- Holds a tilting nozzle ball from behind in the wall panel of an air shower, gives it friction, and stops its tilt at 30°.
- Datum: centre of the ball; mm.
- Ball: 122 in diameter. At the back it has a neck of 78 diameter, from 47.8 to 54 behind the centre.
- Friction ring: soft sponge cord 5 thick, mean diameter 120, lying 19.5 behind. It is to be squeezed by about a quarter.
- Panel: its back face is 20.8 ahead of the centre, with a 124 hole.
- The socket in front has four tabs at 90°, each 8 wide and 0.91 thick, with outer faces on a 150 circle. They come through the panel and are folded 7 inward behind this part.
- 2400 a year are needed.
- Surroundings: filtered air, out of sight.

Guide, friction seat and stop all lie behind the panel on one axis, so a single flanged cup can do all three.

The cup's wall has a bore of 123 and guides the ball with 0.5 a side. At the sponge cord, wall and ball are 3.7 apart, which squeezes the 5 mm cord by a quarter. The floor lies 21.6 behind the centre and holds the cord forward.

The hole in the floor is 116.5. Its edge clears the ball by 1.1 and meets the neck at about 30° of tilt.

The flange is 150 in diameter and lies on the panel. Four notches, 8.6 wide, let the socket's tabs through, and the folded tabs clamp it without screws.

I draw it from 0.91 sheet of 304, which will not rust into the clean air. The blank is roughly √(150² + 4 x 124 x 42) = 208, and over a 123 punch that is a ratio of 1.7, so one stroke is enough for the depth, but not for the corners. The floor's inside radius of 2 is only 2.2 times the sheet, and a punch that sharp is likely to tear the cup; a first draw wants at least 4 times. So the first stroke leaves a radius of 5 at floor and flange, and a second sets them to 2 and 3.6. Trimming and piercing follow. It is brushed, not polished, as nobody sees it.

The model, in FreeCAD:

```python
"""Nozzle ring. A drawn cup behind the panel: its wall guides the ball, and its floor presses the sponge ring against it."""

import math

import FreeCAD as App
import Part
from FreeCAD import Vector

THIN = 0.91
LIGHT = 1.21
NOZZLE_FLANGE = 150
SOCKET_TABS = 4
TAB_SLOT = (2.2, 8.6)
TAB_SLOT_AT = 74.2
BALL_SUNK = 22
SEAL_CORD = 5
SEAL_BACK = 19.5
RING_D, RING_BORE, RING_RADII, RING_NIP = 123, 116.5, (3.6, 2), 0.4  # the ball's neck stops on the edge of the bore


def rounded(points, radii):
    """Edges of an open polyline with an arc at each inner corner."""
    edges = []
    start = points[0]
    for before, corner, after, r in zip(points, points[1:], points[2:], radii):
        u = (before - corner).normalize()
        v = (after - corner).normalize()
        half = u.getAngle(v) / 2
        a = corner + u * (r / math.tan(half))
        b = corner + v * (r / math.tan(half))
        middle = corner + (u + v).normalize() * (r / math.sin(half) - r)
        edges += [Part.LineSegment(start, a).toShape(), Part.Arc(a, middle, b).toShape()]
        start = b
    edges.append(Part.LineSegment(start, points[-1]).toShape())
    return edges


def folded(points, t, radii=None):
    """Section of a folded sheet. The points lie on one face with the metal to their left; inside radii are t unless given."""
    near = [Vector(x, 0, z) for x, z in points]
    normals = [Vector(a.z - b.z, 0, b.x - a.x).normalize() for a, b in zip(near, near[1:])]
    corners = list(zip(normals, normals[1:]))
    far = [near[0] + normals[0] * t]
    far += [p + (a + b) * (t / (1 + a.dot(b))) for p, (a, b) in zip(near[1:], corners)]
    far.append(near[-1] + normals[-1] * t)
    bends = [(r, a.cross(b).y < 0) for r, (a, b) in zip(radii or [t] * len(corners), corners)]
    near_radii = [r + t if left else r for r, left in bends]
    far_radii = [r if left else r + t for r, left in bends]
    edges = rounded(near, near_radii)
    edges.append(Part.LineSegment(near[-1], far[-1]).toShape())
    edges += rounded(far[::-1], far_radii[::-1])
    edges.append(Part.LineSegment(far[0], near[0]).toShape())
    face = Part.Face(Part.Wire(edges))
    if face.normalAt(0, 0).y > 0:
        face.reverse()
    return face


def ring_section(bore, flange):
    floor, top = RING_NIP - SEAL_BACK - SEAL_CORD / 2, BALL_SUNK - LIGHT
    return folded([(flange / 2, top), (RING_D / 2, top), (RING_D / 2, floor), (bore / 2, floor)], THIN, RING_RADII)


ring = ring_section(RING_BORE, NOZZLE_FLANGE).revolve(Vector(0, 0, 0), Vector(0, 0, 1), 360)
slot = Part.makeBox(TAB_SLOT[0], TAB_SLOT[1], BALL_SUNK, Vector(TAB_SLOT_AT - TAB_SLOT[0] / 2, -TAB_SLOT[1] / 2, 0))
for i in range(SOCKET_TABS):
    ring = ring.cut(slot.rotated(Vector(0, 0, 0), Vector(0, 0, 1), i * 360 / SOCKET_TABS))

result = ring
Part.show(result)
```
